One of two cross-frames that hold an underwater vehicle together. Datum: body centre, x across, z up, in mm, symmetrical about x = 0.

- Clamp a 152.4 tube at z 49; let two 82.55 battery tubes slide through at (±45, −72). All enter from aft.
- Fit inside 3 mm covers whose outside runs (114, −122), (114, 88), (84, 122), (60, 122), (47, 158), with corner radii 38, 20, 14, 6, 16.
- Hold four 12 mm plates on 45° lines from (±60, 0): roots 56 out, M5 screws 70 out.
- Take M5 from above at x ±71 and below at ±76; M4 from the sides at x ±107.65, z ±24; M5 fore-and-aft at (±85, 30), (0, −42.5), (±61.2, −12.2).
- Pass 6 mm leads at x ±86 to ±94, z within ±10.
- Recovery: up to 250 N up at each top screw.
- Seawater; little weight in water. 120 a year.

Everything meets this frame in one plane, so a flat plate can do it all. HDPE floats, doesn't corrode and is routed without a tool; I take 12.7 mm stock.

The hull's bore is 152.5 mm, with a 7 mm slit up through the crown. An M5 bolt across the two lugs beside the slit closes the bore on the tube. The battery bores are 83.05 mm, 0.25 mm clear all round, which leaves a 7 mm web between them. A 1 mm chamfer on the aft face leads all three tubes in.

The wing slots are 12.2 mm wide, so a plate seats on the face that its screw pulls it to. Notches in the flanks pass the leads.

Screws would strip bare HDPE, so each of them gets a threaded insert. A top insert is M8 outside and 12 mm long: 250 N / (π × 8 × 12) = 0.8 MPa of shear.

The part in build123d (millimetres):

```python
"""Rib. A saddle that clamps the hull, guides the batteries and carries wings, rails and skids; z points aft"""

import math
from build123d import *

PLATE, THIN_PLATE, COVER = 12.7, 6.35, 3  # 1/2 and 1/4 inch HDPE; ABS sheet
CLEAR = {2: 2.4, 2.5: 2.9, 3: 3.4, 4: 4.5, 5: 5.5}  # clearance holes
PITCH = {3: 0.5, 4: 0.7, 5: 0.8, 6: 1, 8: 1.25, 10: 1.5}
INSERTS, INSERT_SINK = {"Insert M4": (4, 6, 8), "Insert M5": (5, 8, 12), "Short insert M5": (5, 8, 8)}, 0.3
ROUTED_R = 3.5
BODY_X, BODY_Z, CROWN_Z = 114, 122, 158
BODY = [(BODY_X, -BODY_Z, 38), (BODY_X, 88, 20), (84, BODY_Z, 14), (60, BODY_Z, 6), (47, CROWN_Z, 16)]
BODY_TIP = [(96, -86, 74), (96, 69, 32), (74, 104, 16), (54, 111, 8), (36, 138, 26)]
FAIRING_SCREWS, NOSE_SCREW = [(-85, 30), (85, 30)], (0, -42.5)
FLANK_X, FLANK_Z, FLANK_SCREW_Z = BODY_X - THIN_PLATE, 36, 24
CABLE_NOTCH_X, CABLE_NOTCH_H = 82, 28
RIB_SLIT, RIB_CLAMP_Z, RIB_CLAMP_X, RIB_LEAD_IN = 7, 139, 22, 1
KEY_ANGLES = (225, 315)
KEY_BOLT_R = 86.5
DRAIN_X = 25
WING_X, WING_ANGLE = 60, 45
WING_T, WING_PLAY = 12, 0.2  # the plate is faced to size, as it comes 5 % thick or thin
WING_ROOT = 56
WING_SCREW_U = 70
RAIL_X = 71
SKID_SCREW_X = 76
HULL_Z = 49
HULL_D = 152.4
BATTERY_X = 45
BATTERY_Z = -72
BATTERY_D = 82.55
LEFT_RIGHT = FORE_AFT = DOWN_UP = (-1, 1)
ON_BASE = (Align.CENTER, Align.CENTER, Align.MIN)


def rounded(corners):
    """A sketch through (x, y) or (x, y, corner radius)."""
    with BuildSketch() as sketch:
        with BuildLine():
            Polyline([c[:2] for c in corners], close=True)
        make_face()
        for x, y, radius in (c for c in corners if len(c) > 2):
            fillet(sketch.vertices().sort_by_distance((x, y, 0))[0], radius)
    return sketch.sketch if sketch.face().normal_at().Z > 0 else Sketch([-sketch.face()])


def mirrored(half):
    """A right half's corners, and then those of the left half."""
    return [*half, *((-c[0], *c[1:]) for c in reversed(half))]


def polar(radius, angle):
    return radius * math.cos(math.radians(angle)), radius * math.sin(math.radians(angle))


def facing(point, way):
    return Plane(point, z_dir=way).location


def drill(d, depth, spots):
    """Holes from each (point, way in)."""
    with Locations(*[facing(point, way) for point, way in spots]):
        Cylinder(d / 2, depth, align=ON_BASE, mode=Mode.SUBTRACT)


def lead_in(d, z, way, size=0.5):
    """A chamfer at the mouth of a bore that runs up (way 1) or down (-1) from z."""
    with Locations(facing((0, 0, z), (0, 0, way))):
        Cone(d / 2 + size, d / 2 - size, 2 * size, align=ON_BASE, mode=Mode.SUBTRACT)


def tap(holes):
    """Blind tapped holes (thread, depth, mouth, way in); the drill goes two pitches deeper."""
    for thread, depth, mouth, way in holes:
        drill(thread, depth, [(mouth, way)])
        drill(thread - PITCH[thread], depth + 2 * PITCH[thread], [(mouth, way)])


def insert_taps(seats):
    """The tapped holes for inserts, from each (insert, mouth, way in)."""
    return [(INSERTS[name][1], INSERTS[name][2] + INSERT_SINK + 1.5 * PITCH[INSERTS[name][1]], mouth, way) for name, mouth, way in seats]


def radial(r0, r1, width, angle, offset=0):
    """A rectangle from radius r0 to r1."""
    return Rot(0, 0, angle) * Pos((r0 + r1) / 2, offset) * Face.make_rect(r1 - r0, width)


def on_wing(u, w=0):
    """x and z of a point u out along the upper right wing and w above its middle."""
    (ux, uz), (wx, wz) = polar(u, WING_ANGLE), polar(w, WING_ANGLE + 90)
    return WING_X + ux + wx, uz + wz


def body_section(inset=0.0, taper=0.0, narrow=0.0):
    """The body's section, drawn in by inset; taper 1 is the tip of a fairing."""
    start = [(min(x, BODY_X - narrow), z, r) for x, z, r in BODY]
    half = [tuple(a + (b - a) * taper for a, b in zip(mid, tip)) for mid, tip in zip(start, BODY_TIP)]
    section = rounded(mirrored(half))
    return Face(section.wire().offset_2d(-inset)) if inset else section.face()


def rib_seats():
    """The inserts in a rib's edge, as (insert, mouth, way in)."""
    seats = []
    for sx in LEFT_RIGHT:
        for sz in DOWN_UP:
            (x, z), (wx, wz) = on_wing(WING_SCREW_U, WING_T / 2), polar(1, WING_ANGLE + 90)
            seats += [("Insert M5", (sx * x, sz * z, 0), (sx * wx, sz * wz, 0)), ("Insert M4", (sx * FLANK_X, sz * FLANK_SCREW_Z, 0), (-sx, 0, 0))]
        seats += [("Insert M5", (sx * RAIL_X, BODY_Z - COVER, 0), (0, -1, 0)), ("Short insert M5", (sx * SKID_SCREW_X, COVER - BODY_Z, 0), (0, 1, 0))]
    return seats


RIB_FACE_SEATS = [*FAIRING_SCREWS, NOSE_SCREW]  # on the aft rib the third takes the batteries' latch
RIB_KEY_SEATS = [(x, HULL_Z + z) for x, z in (polar(KEY_BOLT_R, a) for a in KEY_ANGLES)]  # in use on the aft rib
RIB_BORES = [(HULL_D + 0.1, (0, HULL_Z)), *((BATTERY_D + 0.5, (sx * BATTERY_X, BATTERY_Z)) for sx in LEFT_RIGHT)]


def rib_outline():
    slot = WING_T / 2 + WING_PLAY
    upper = [(CABLE_NOTCH_X, CABLE_NOTCH_H / 2, 6), (FLANK_X, CABLE_NOTCH_H / 2), (FLANK_X, FLANK_X - on_wing(0, -slot)[0] + on_wing(0, -slot)[1], RIB_LEAD_IN),
             (*on_wing(WING_ROOT - 4, -slot), ROUTED_R), (*on_wing(WING_ROOT - 4, WING_T / 2), ROUTED_R), on_wing(110, WING_T / 2)]
    side = rounded([*((c[0], -c[1], *c[2:]) for c in reversed(upper)), *upper]) + radial(FLANK_X, 2 * BODY_X, 2 * FLANK_Z + 8, 0)
    step = rounded([(RIB_CLAMP_X, RIB_CLAMP_Z - 8, ROUTED_R), (60, RIB_CLAMP_Z - 8), (60, CROWN_Z), (RIB_CLAMP_X, CROWN_Z)])
    section = body_section(COVER)
    with BuildSketch() as rib:
        add(section)
        add([side, side.mirror(Plane.YZ), step, step.mirror(Plane.YZ)], mode=Mode.SUBTRACT)
        for d, centre in RIB_BORES:
            with Locations(centre):
                Circle(d / 2, mode=Mode.SUBTRACT)
        with Locations((0, HULL_Z)):
            Rectangle(RIB_SLIT, CROWN_Z, align=(Align.CENTER, Align.MIN), mode=Mode.SUBTRACT)
        with Locations(*[(sx * DRAIN_X, COVER - BODY_Z) for sx in LEFT_RIGHT]):
            Circle(ROUTED_R, mode=Mode.SUBTRACT)
    return rib.sketch


with BuildPart() as rib:
    extrude(rib_outline(), PLATE / 2, both=True)
    for d, centre in RIB_BORES:
        with Locations(centre):
            lead_in(d, PLATE / 2, -1, RIB_LEAD_IN)
    with Locations(*RIB_FACE_SEATS, *RIB_KEY_SEATS):
        Hole(INSERTS["Insert M5"][1] / 2)
    tap(insert_taps(rib_seats()))
    drill(CLEAR[5], 2 * RIB_CLAMP_X, [((RIB_CLAMP_X, RIB_CLAMP_Z, 0), (-1, 0, 0))])

result = rib.part
```
